Please design the front half of the forearm's skin. The forearm is an air-filled link, 280 mm from elbow axis to wrist centre, and a rear half joins it along both edges. All distances are from the elbow axis.

- Elbow: a clamp holds a flat end from 10 to 32 mm, with M4 bolts at 24 mm, 9 and 29 mm either side of centre. Its cheek presses on the link as far as 76 mm, sloping 27° to the link's axis.
- Wrist: a clamp with two M3 screws at 242 mm, 5 mm either side of centre. A cup takes the link from 34 mm radius at 185 mm down to 28.5 mm at 225 mm. It has slits for side seams up to 7 mm wide.
- Air comes in on the front through an M12 bush, whose 19 mm hexagon must clear the cheek.

Pressure is 1.3 bar, with relief at 1.5 bar. Bending reaches 5.5 N m. The link should weigh tens of grams and be soft to touch. Two a year.

Bending sets the radius. An air-filled tube wrinkles at π/2 × pressure × radius³, so 34 mm at 1.3 bar gives 8.0 N m against the 5.5 N m asked. The wall then carries 0.13 × 34 = 4.4 N/mm, or 11 MPa in 0.4 mm of sheet. Woven polyethylene with LDPE film on both faces takes that and seals by heat. The half tube is stretched over a pad and trimmed.

A flat rim, 7 mm wide, runs along both sides for the seal. At the elbow it widens into a 98 mm tab with four 4.5 mm holes. The tube begins at 35 mm, past the clamp, and is flattened at 27° where the cheek lies. At the wrist it narrows as the cup does and ends in a 36 mm tab with two 3.4 mm holes.

The bush has a 12.5 mm hole at 94 mm, on a raised flat seat. Its hexagon then starts at 83 mm, 7 mm past the cheek. The seat's skirt sets this distance: it slopes down at 45° from 11.5 mm round the hole's centre and meets the flat at 79 mm, 3 mm past the cheek. With the hole at 90 mm the hexagon would still clear the cheek, but the skirt would run on to 71 mm and stand 2.6 mm into the cheek's tip at 76 mm.

CAD program (CadQuery, mm):

```python
"""Forearm front."""

import math
import cadquery as cq

FORE_LENGTH = 280
WALL = 0.4
INSET = 0.6 * WALL  # of a bulge's inside, all round
ROUND = 0.552  # handle of a quarter circle
LINK_R, LINK_SEAM = 34, 7
TAB_FROM, TAB_HALF, TAB_HOLES, TAB_HOLE_AT = 10, 49, (-29, -9, 9, 29), 24
CHEEK_TAPER, CLAMP_SCREW = 6, 4
ELBOW_RUN = [(35, TAB_HALF - LINK_SEAM, 0), (38, 40, LINK_R - 10), (54, LINK_R, LINK_R), (82, LINK_R, LINK_R)]
ELBOW_SLOPE, ELBOW_HELD = 21, 76
NECK_FROM, NECK_HALF, NECK_HOLES, NECK_HOLE_AT, NECK_WELD, CUP_FROM = 32, 18, (-5, 5), 38, 45, 55
NECK_SCREW = 3


def neck(cone, r, cup_to):
    """A link's end in a wrist hub: gathered at its tab, and then a cone that has the link's full radius at the cup's mouth"""
    return [[(NECK_WELD, NECK_HALF, 0), (NECK_WELD + 0.5, cone - 7, 0.55 * cone), (CUP_FROM - 6, cone - 2, cone - 2), (CUP_FROM, cone, cone)],
            [(CUP_FROM, cone, cone), (cup_to, r, r)]]


FORE_NECK = neck(28.5, LINK_R, 95)
PORT_AT = 94  # the skirt of the port's seat ends 3 mm past the cheek
SEAT_R = 11.5
SEAT_RISE = 0.3
SEAT_DEEP = 10
PORT_HOLE = 12.5
CLEAR = {3: 3.4, 4: 4.5, 5: 5.5, 6: 6.6}
SECTIONS = 16  # steps along a curved run
FOOT = 10  # of a bulge, below its seam
LEAN = 0.001  # of a round's handle at the seam, so that a flat round has a direction there too


def tangent(degrees):
    return math.tan(math.radians(degrees))


def link_runs(grow):
    """Control points (half width, y, height) of a link, from its upper joint along -Y; its seam lies in XY."""
    top = [(-at, half, high) for at, half, high in ELBOW_RUN]
    bottom = [[(at - FORE_LENGTH, half, high) for at, half, high in run[::-1]] for run in FORE_NECK[::-1]]
    runs = [top, [top[-1], bottom[0][0]], *bottom]
    ends = {runs[0][0][0]: grow, runs[-1][-1][0]: -grow}
    return [[(half + grow, y + ends.get(y, 0), max(high - WALL, 0)) for y, half, high in run] for run in runs]


def on_bezier(points, t):
    """The point at t of a curve, by its control points."""
    n = len(points) - 1
    weights = [math.comb(n, k) * t**k * (1 - t) ** (n - k) for k in range(n + 1)]
    return [sum(w * p[axis] for w, p in zip(weights, points)) for axis in range(3)]


def section(half, y, high):
    """A link's round over its seam, on a straight foot."""
    return (
        cq.Workplane("XZ", origin=(0, y, 0))
        .moveTo(0, high)
        .bezier([(0, high), (ROUND * half, high), (half - LEAN, ROUND * high), (half, 0)])
        .lineTo(half, -FOOT)
        .lineTo(-half, -FOOT)
        .lineTo(-half, 0)
        .bezier([(-half, 0), (LEAN - half, ROUND * high), (-ROUND * half, high), (0, high)])
        .close()
        .val()
    )


def bulge(runs):
    """A link's body, lofted run by run."""
    body = None
    for run in runs:
        straight = len(run) == 2
        steps = 1 if straight else SECTIONS
        wires = [section(*on_bezier(run, k / steps)) for k in range(steps + 1)]
        part = cq.Workplane(obj=cq.Solid.makeLoft(wires, straight))
        body = body.union(part, tol=1e-4) if body else part
    return body


def seat(sink):
    """The low cone on whose top a port's washer bears; sink gives its inside."""
    r = SEAT_R - 0.4 * sink
    foot = cq.Vector(0, -PORT_AT, LINK_R + SEAT_RISE - sink - SEAT_DEEP)
    return cq.Workplane(obj=cq.Solid.makeCone(r + SEAT_DEEP, r, SEAT_DEEP, foot, cq.Vector(0, 0, 1)))


def above_facet(sink):
    """The space over the flat where a cheek presses on the link's nose."""
    slope = ELBOW_SLOPE + CHEEK_TAPER
    high = ELBOW_HELD * (tangent(ELBOW_SLOPE) - tangent(slope))
    facet = cq.Plane(origin=(0, 0, high), xDir=(1, 0, 0), normal=(0, tangent(slope), 1))
    size = 2 * FORE_LENGTH
    return cq.Workplane(facet).workplane(offset=-sink).rect(size, size).extrude(size)


def filled(grow, lift, sink):
    """The room under a wall: a bulge, pressed flat at its nose, with a seat for its port."""
    return bulge(link_runs(grow)).translate((0, 0, lift)).cut(above_facet(sink)).union(seat(sink))


def link_seam():
    """The flat rim of a link's sheet, with a tab and its screw holes at each end."""
    runs = [[(x, y) for x, y, _ in run] for run in link_runs(LINK_SEAM)]
    rim = cq.Workplane("XY").moveTo(0, runs[0][0][1]).lineTo(*runs[0][0])
    for run in runs:
        rim = rim.lineTo(*run[-1]) if len(run) == 2 else rim.bezier(run)
    rim = rim.lineTo(0, runs[-1][-1][1]).close().extrude(WALL).mirror("YZ", union=True)
    for y, way, weld, tab, half, holes, hole_at, screw in (
        (0, -1, ELBOW_RUN[0][0], TAB_FROM, TAB_HALF, TAB_HOLES, TAB_HOLE_AT, CLAMP_SCREW),
        (-FORE_LENGTH, 1, NECK_WELD, NECK_FROM, NECK_HALF, NECK_HOLES, NECK_HOLE_AT, NECK_SCREW),
    ):
        rim = rim.union(cq.Workplane("XY").center(0, y + way * (tab + weld) / 2).rect(2 * half, weld - tab).extrude(WALL))
        rim = rim.cut(
            cq.Workplane("XY", origin=(0, 0, -WALL))
            .pushPoints([(x, y + way * hole_at) for x in holes])
            .circle(CLEAR[screw] / 2)
            .extrude(3 * WALL)
        )
    return rim


# the outer bulge's foot ends within the rim
below = (
    cq.Workplane("XY", origin=(0, -FORE_LENGTH / 2, WALL / 2))
    .rect(FORE_LENGTH, FORE_LENGTH)
    .extrude(-2 * FOOT)
)
outside = filled(0, WALL, 0).cut(below)
sheet = link_seam().union(outside).cut(filled(-INSET, 0, WALL))
port_hole = (
    cq.Workplane("XY", origin=(0, -PORT_AT, LINK_R + SEAT_RISE))
    .circle(PORT_HOLE / 2)
    .extrude(2 * WALL, both=True)
)

result = sheet.cut(port_hole)
```
